This flange joins a vacuum adapter's stainless tube to a chamber port; the tube, 26.9 mm outside with a 23.9 mm bore, lies on the axis and ends square 4 mm behind the bolting face. The port flange is 152 mm across and 20 mm thick, with sixteen M8 × 55 bolts on 130.3 mm and a knife-edge tip 115.3 mm across, 0.65 mm below its face; between the flanges goes a copper gasket 120.45 mm outside, 101.8 mm inside and 2 mm thick, and the faces close to contact. Equipment pulls sideways with 100 N, 200 mm from the bolting face, the inside is at 1e-8 mbar with bakes at 150 °C, the closed joint must be open to a helium check, and 100 flanges are needed a year.

The flange must bite copper, stay leak-tight and take the tube's bending. I use 304, turned from a cross-forged disc, because bar grain could leak through the thin lip at the tube.

- **Seal:** the knife edge mirrors the port's, so each bites 0.35 mm into the gasket. Its 20° slope wedges the copper against a 120.6 mm recess wall.
- **Tube:** a 27.1 mm socket, 16 mm deep, ends at a 2.8 mm lip for a weld inside the bore. The moment at the seam is 100 × 196 = 19,600 N·mm, which puts 34 N/mm on the lip, or 12 MPa in shear.
- **Bolts:** 20 mm thickness matches the port and suits the 55 mm bolts. The 8.4 mm holes leave 0.65 mm of metal beside the recess.
- **Leak check:** two milled grooves, 1.4 mm deep, run from the rim to behind the gasket, between bolt holes.

A shallow vee runs round the rim.

CAD program (OpenSCAD, mm):

```openscad
// CF flange.

$fn = 96;
RIM_FN = 360;  // facets round the flange's own axis
eps = 0.01;

RIM_CHAMFER = 0.5;
HOLE_CHAMFER = 0.3;
TUBE_D = 26.9;
BORE = 23.9;
SOCKET_D = TUBE_D + 0.2;  // takes the pipe as drawn; backing argon and test helium reach the weld root through the gap
SEAM_DEPTH = 4;  // from the bolting face: clear of the bore's mouth
CF_D = 152;
CF_THICK = 20;
CF_BOLT_CIRCLE = 130.3;
CF_HOLES = 16;
CF_HOLE_D = 8.4;
CF_SOCKET_DEPTH = CF_THICK - SEAM_DEPTH;
VEE_WIDTH = 1;  // 90 degree groove round the middle of the rim
RECESS_D = 120.6;  // centres and traps the gasket
RECESS_CHAMFER = 0.1;  // takes the burr off the gasket's way in
KNIFE_D = 115.3;
KNIFE_DEPTH = 0.65;
KNIFE_SLOPE = 20;  // air side; the vacuum flank is square to it
FLOOR_DEPTH = 1.2;
FOOT_WIDTH = 1;  // the tool's flat between slope and wall, clear of the tightened gasket
WALL_FILLET = 0.1;  // the tool's nose
LEAK_GROOVE_R = 1.5;  // two round-bottomed helium grooves
LEAK_GROOVE_DEPTH = 1.4;  // opens into the pocket behind the tightened gasket
LEAK_GROOVE_END = 60;  // from the axis: through the wall, clear of the knife edge
FOOT_D = RECESS_D - 2 * FOOT_WIDTH;
WALL_DEPTH = KNIFE_DEPTH + (FOOT_D - KNIFE_D) / 2 * tan(KNIFE_SLOPE);
FLOOR_D = KNIFE_D - 2 * (FLOOR_DEPTH - KNIFE_DEPTH) * tan(KNIFE_SLOPE);


// Bolt holes straddle the flange's own centre lines.
module bolt_pattern(circle, count) {
    for (i = [0 : count - 1])
        rotate([0, 0, (i + 0.5) * 360 / count])
            translate([circle / 2, 0, 0])
                children();
}

// Through hole, chamfered at both faces.
module bolt_hole(d, thick) {
    r = d / 2;
    mouth = r + HOLE_CHAMFER + eps;
    rotate_extrude()
        polygon([
            [0, -eps], [mouth, -eps], [r, HOLE_CHAMFER],
            [r, thick - HOLE_CHAMFER], [mouth, thick + eps], [0, thick + eps]
        ]);
}

// Half section: bolting face on z = 0, tube socket in its back.
module flange_section() {
    polygon(concat(
        // gasket recess with the knife edge
        [
            [BORE / 2, FLOOR_DEPTH + HOLE_CHAMFER],
            [BORE / 2 + HOLE_CHAMFER, FLOOR_DEPTH],
            [FLOOR_D / 2, FLOOR_DEPTH],
            [KNIFE_D / 2, KNIFE_DEPTH],
            [FOOT_D / 2, WALL_DEPTH]
        ],
        [for (a = [90 : -15 : 0])
            [RECESS_D / 2 - WALL_FILLET + WALL_FILLET * cos(a),
             WALL_DEPTH - WALL_FILLET + WALL_FILLET * sin(a)]],
        [
            [RECESS_D / 2, RECESS_CHAMFER],
            [RECESS_D / 2 + RECESS_CHAMFER, 0],
            [CF_D / 2 - RIM_CHAMFER, 0],
            [CF_D / 2, RIM_CHAMFER]
        ],
        // vee round the rim
        [
            [CF_D / 2, CF_THICK / 2 - VEE_WIDTH / 2],
            [CF_D / 2 - VEE_WIDTH / 2, CF_THICK / 2],
            [CF_D / 2, CF_THICK / 2 + VEE_WIDTH / 2]
        ],
        // back and tube socket
        [
            [CF_D / 2, CF_THICK - RIM_CHAMFER],
            [CF_D / 2 - RIM_CHAMFER, CF_THICK],
            [SOCKET_D / 2 + HOLE_CHAMFER, CF_THICK],
            [SOCKET_D / 2, CF_THICK - HOLE_CHAMFER],
            [SOCKET_D / 2, CF_THICK - CF_SOCKET_DEPTH],
            [BORE / 2, CF_THICK - CF_SOCKET_DEPTH]
        ]
    ));
}

// Round-ended cutter along +x, from the recess out through the rim.
module leak_groove() {
    length = CF_D / 2 - LEAK_GROOVE_END + eps;
    translate([LEAK_GROOVE_END, 0, LEAK_GROOVE_DEPTH - LEAK_GROOVE_R])
        rotate([0, 90, 0])
            rotate_extrude()
                polygon(concat(
                    [for (a = [-90 : 3.75 : 0]) LEAK_GROOVE_R * [cos(a), sin(a)]],
                    [[LEAK_GROOVE_R, length], [0, length]]
                ));
}


difference() {
    rotate_extrude($fn = RIM_FN)
        flange_section();
    bolt_pattern(CF_BOLT_CIRCLE, CF_HOLES)
        bolt_hole(CF_HOLE_D, CF_THICK);
    // leak-check grooves, from the rim through the recess wall
    leak_groove();
    mirror([1, 0, 0])
        leak_groove();
}
```
